Inside the right arm of an automaton, one member must be both the shoulder's axle and the bone of the arm. The origin is the shoulder corner; x runs backward, y outward along the shoulder's axis, z up.

- A bracket carries it in 3.1 mm holes through two lugs, whose outer faces are at y = -36 and -19.
- Between them sits a hub of 3.03 mm bore that turns the arm. Its M2.5 set screw comes from the front at y = -31.
- The elbow is at (-8, 7, -52), and the middle of the fist at (-56, -9, -36).
- The hand has a 3.2 mm bore along the forearm, which ends 8 mm short of the fist's middle.
- It carries an arm of 20 g and flowers of 5 g. A finger may press the fist with 2 N, and the arm must keep its shape.
- It is hidden under a sleeve. 100 a year.

One bent wire needs no joint at shoulder or elbow that could work loose. The bores call for 3 mm. A finger's 2 N at 67 mm gives 2 × 67/2.65 = 51 MPa in bending, and spring steel leaves ample reserve before the arm takes a set.

From the inner end the wire runs 36.5 mm to the shoulder corner, 53 mm to the elbow and 45 mm into the hand, measured corner to corner. It turns by 82° and 101°, both at 5 mm radius on its axis, so one bending tool serves. The inner end stands 0.5 mm past the lug. The outer end stops 0.3 mm short of the bottom of the hand's bore.

A flat 0.4 mm deep and 3.5 mm long lies under the hub's set screw. It fixes the arm's angle to the crank, and the screw's burr can't jam the hub when the arm is taken out.

The part in build123d (millimetres):

```python
"""Right arm wire. The shoulder corner, the brief's origin, lies here at (11, 37, 391); the axes run the same way."""

import math
from build123d import *

X = Vector(1, 0, 0)
MID_Y = -8
NECK_X = 11
SHOULDER_Z, SHOULDER_Y = 391, 45
ARMS = {"right": [Vector(NECK_X, MID_Y + SHOULDER_Y, SHOULDER_Z), Vector(3, 44, 339), Vector(-45, 28, 355)],
        "left": [Vector(NECK_X, MID_Y - SHOULDER_Y, SHOULDER_Z), Vector(-7, -57, 341), Vector(-58, -38, 343)]}
ARM_WIRE, ARM_BEND = 3, 5
FOREARM_L, WIRE_IN = 18, 10
WIRE_FLAT = 0.4
PLATE_X = 26.5
SHOULDER_MID = 17.5
ROCKER_AT = (20, 345)
ROCKER_PIN = 3
NECK_TUBE = (4, 0.9)
BRACKETS = {"shoulder": (17, 12, PLATE_X - NECK_X, ARM_WIRE + 0.1, [(-3, 0), (3, 0)]),
            "neck": (30, 15, PLATE_X - NECK_X, NECK_TUBE[0] + 0.1, [(0, -7), (0, 7)]),
            "rocker": (39, 8, PLATE_X - ROCKER_AT[0], ROCKER_PIN + 0.1, [(0, -9), (0, 9)])}


def corners(points, radius):
    """For each corner of a bent line: where its bend starts, its middle, where it ends, and its angle."""
    out = []
    for a, b, c in zip(points, points[1:], points[2:]):
        u, w = (b - a).normalized(), (c - b).normalized()
        angle = u.get_angle(w)
        half = math.radians(angle / 2)
        out.append((b - u * (radius * math.tan(half)), b + (w - u).normalized() * (radius / math.cos(half) - radius),
                    b + w * (radius * math.tan(half)), angle))
    return out


def bent_line(points, radius):
    points, edges = [Vector(p) for p in points], []
    at = points[0]
    for start, middle, end, _ in corners(points, radius):
        edges += [Edge.make_line(at, start), Edge.make_three_point_arc(start, middle, end)]
        at = end
    return Wire([*edges, Edge.make_line(at, points[-1])])


def bent_wire(points, d, radius):
    path = bent_line(points, radius)
    with BuildPart() as wire:
        with BuildSketch(Plane(path @ 0, z_dir=path % 0)):
            Circle(d / 2)
        sweep(path=path)
    return wire.part


ARM_HUB_TAP = [((-4, 0, SHOULDER_MID - 3.5), X, 2.5, 4)]


def arm_points(side):
    shoulder, elbow, fist = ARMS[side]
    root = Vector(NECK_X, MID_Y + math.copysign(SHOULDER_MID - BRACKETS["shoulder"][0] / 2 - 0.5, shoulder.Y - MID_Y), SHOULDER_Z)
    return [root, shoulder, elbow, fist - (fist - elbow).normalized() * (FOREARM_L - WIRE_IN + 0.3)]


WIRE_FLAT_X, WIRE_FLAT_L = NECK_X - ARM_WIRE / 2 + WIRE_FLAT, 3.5


def wire_flat_at(side):
    return Vector(WIRE_FLAT_X, MID_Y + math.copysign(ARM_HUB_TAP[0][0][2], ARMS[side][0].Y - MID_Y), SHOULDER_Z)


side = "right"

with BuildPart() as wire:
    add(bent_wire(arm_points(side), ARM_WIRE, ARM_BEND))
    with Locations(wire_flat_at(side)):
        Box(1, WIRE_FLAT_L, ARM_WIRE, align=(Align.MAX, Align.CENTER, Align.CENTER), mode=Mode.SUBTRACT)

result = wire.part
```
